Four sprung screws, 150 N each, press this frame towards a server board so that it draws a copper cold plate onto the processor. With the middle of the copper's underside as datum, x right and y rearward, the sprung screws (5 mm shoulders) stand at (-30, -46), (26, -46), (-30, 48) and (26, 48); the copper has M5 threads at (±34, -33), (34, 33) and (-27, 38), and a skirt of 66 x 62 mm with 8 mm corners, centred on (-2, 1), that hangs down through the frame. The processor's lid lies 6.5 mm below the datum and nothing else may touch it, the board is clear for 65 mm each way from (-2, 1), a hand may push a corner with 100 N, and 1,500 are needed a year in dry indoor air.

The load acts up to 17 mm from the nearest M5 screw, which makes 2,550 N mm. In 2.5 mm S355 steel, with about 16 mm of width left beside the screw hole, that is about 155 MPa against a yield of 355 MPa. Soft copper of the same thickness would bend.

The thickness also leaves room below: an M5 button head 2.75 mm high ends 5.25 mm under the datum, 1.25 mm clear of the lid's level.

A laser cuts the outline, the window and the main holes without tooling, which suits 1,500 a year. The window is 66.6 x 62.6 mm, 0.3 mm clear of the skirt all round. Load and screw holes are 5.5 mm. The outline also has ears with 4.5 mm holes, an opening at the rear and a shallow rebate at the front. Corners are rounded, and the plate is tumbled and painted against rust.

CAD program (CadQuery, mm):

```python
"""Mounting plate. Its underside is at z = 0; the brief's datum, the copper's underside, is at its top, z = 2.5."""

import cadquery as cq


def oblong(x0, y0, x1, y1, radius):
    return [(x0, y0, radius), (x1, y0, radius), (x1, y1, radius), (x0, y1, radius)]


def centred(length, width, radius, x=0, y=0):
    return oblong(x - length / 2, y - width / 2, x + length / 2, y + width / 2, radius)


SOCKET_X, SOCKET_Y, SOCKET_L, SOCKET_W = -2, 1, 56, 94
SOCKET = (SOCKET_X, SOCKET_Y)
LOAD_HOLES = [(SOCKET_X + i * SOCKET_L / 2, SOCKET_Y + j * SOCKET_W / 2) for j in (-1, 1) for i in (-1, 1)]
LOAD_D = 5.5  # clears a screw's shoulder of 5
INSIDE_R = 2.5
SCREW_X = 34
SCREW_Y = 33
COVER_HOLES, NOSE_HOLE = [(SCREW_X, -SCREW_Y), (SCREW_X, SCREW_Y), (-27, 38)], (-SCREW_X, -SCREW_Y)
SCREWS = [*COVER_HOLES, NOSE_HOLE]
FINS = 75
FIN_T = 0.25
FIN_PITCH = 0.6
FIN_L = 45
FINS_W = (FINS - 1) * FIN_PITCH + FIN_T
SIDE_TROUGH = 6
END_TROUGH = 4
ROOM_L = FIN_L + 2 * SIDE_TROUGH
ROOM_W = round(FINS_W) + 2 * END_TROUGH
LAND = 3.5
BASE_L, BASE_W, BASE_R = ROOM_L + 2 * LAND, ROOM_W + 2 * LAND, 7  # the copper base that the skirt surrounds
SKIRT_WALL = 1
WINDOW_PLAY = 0.3
WINDOW_MORE = SKIRT_WALL + WINDOW_PLAY
WINDOW = centred(BASE_L + 2 * WINDOW_MORE, BASE_W + 2 * WINDOW_MORE, BASE_R + WINDOW_MORE, *SOCKET)
PLATE_T, PLATE_FRONT, TAB_Y, TAB_X, PLATE_LEFT, PLATE_RIGHT = 2.5, -45.5, -51, 17.5, -45, 47.5
PLATE = [(PLATE_LEFT, PLATE_FRONT, 1.2), (-38.5, PLATE_FRONT, 1.5), (-38.5, TAB_Y, 1.2), (-25.5, TAB_Y, 1.2), (-24.5, PLATE_FRONT, 3),
         (TAB_X, PLATE_FRONT, 2), (TAB_X, TAB_Y, 1.2), (33, TAB_Y, 1.2), (33.5, -45, 2), (52, -45, 2), (52, -36.5, 1.2),
         (PLATE_RIGHT, -34.5, 3), (PLATE_RIGHT, 39, 2), (54.5, 41.5, 1.2), (54.5, 49, 1.2), (33.5, 49, 2), (28.5, 53.5, 3), (23.5, 53.5, 2),
         (21, 58.5, 2), (-26, 58.5, 1.2), (-30, 52.5, 2), (-52, 52.5, 2), (-52, 41, 2), (PLATE_LEFT, 41, 2), (PLATE_LEFT, 6, 1.2),
         (-48, 4.5, 1), (-48, -18.5, 2), (PLATE_LEFT, -20.5, 2)]
OPENING = oblong(-21, 46, 18, 55, INSIDE_R)  # behind the rear bar
NOTCH = (-46.5, 0)
EARS = [(-47.5, 46.5), (47.5, -40.5), (46.5, 44)]
CUT_HOLES = {4: [NOTCH], 4.5: EARS, LOAD_D: [*LOAD_HOLES, *SCREWS]}
DRILLED = {4: [(-24, -42.5)], 2.8: [(-44.5, -10)]}
REBATE, REBATE_DEPTH = oblong(3, TAB_Y, TAB_X, -43.5, INSIDE_R), 1.2


def outline(corners):
    """A polygon with a radius of its own at each corner."""
    points = [c[:2] for c in corners]
    shape = cq.Sketch().polygon([*points, points[0]])
    for x, y, radius in corners:
        if radius:
            shape.reset().vertices(cq.selectors.NearestToPointSelector((x, y, 0))).fillet(radius)
    return shape.reset()


plate = cq.Workplane("XY").placeSketch(outline(PLATE)).extrude(PLATE_T)
for corners in (WINDOW, OPENING):
    plate = plate.cut(cq.Workplane("XY").placeSketch(outline(corners)).extrude(PLATE_T))

for d, places in (*CUT_HOLES.items(), *DRILLED.items()):
    plate = plate.cut(cq.Workplane("XY").pushPoints(places).circle(d / 2).extrude(PLATE_T))

rebate = cq.Workplane("XY").placeSketch(outline(REBATE)).extrude(REBATE_DEPTH)
plate = plate.cut(rebate.translate((0, 0, PLATE_T - REBATE_DEPTH)))

result = plate
```
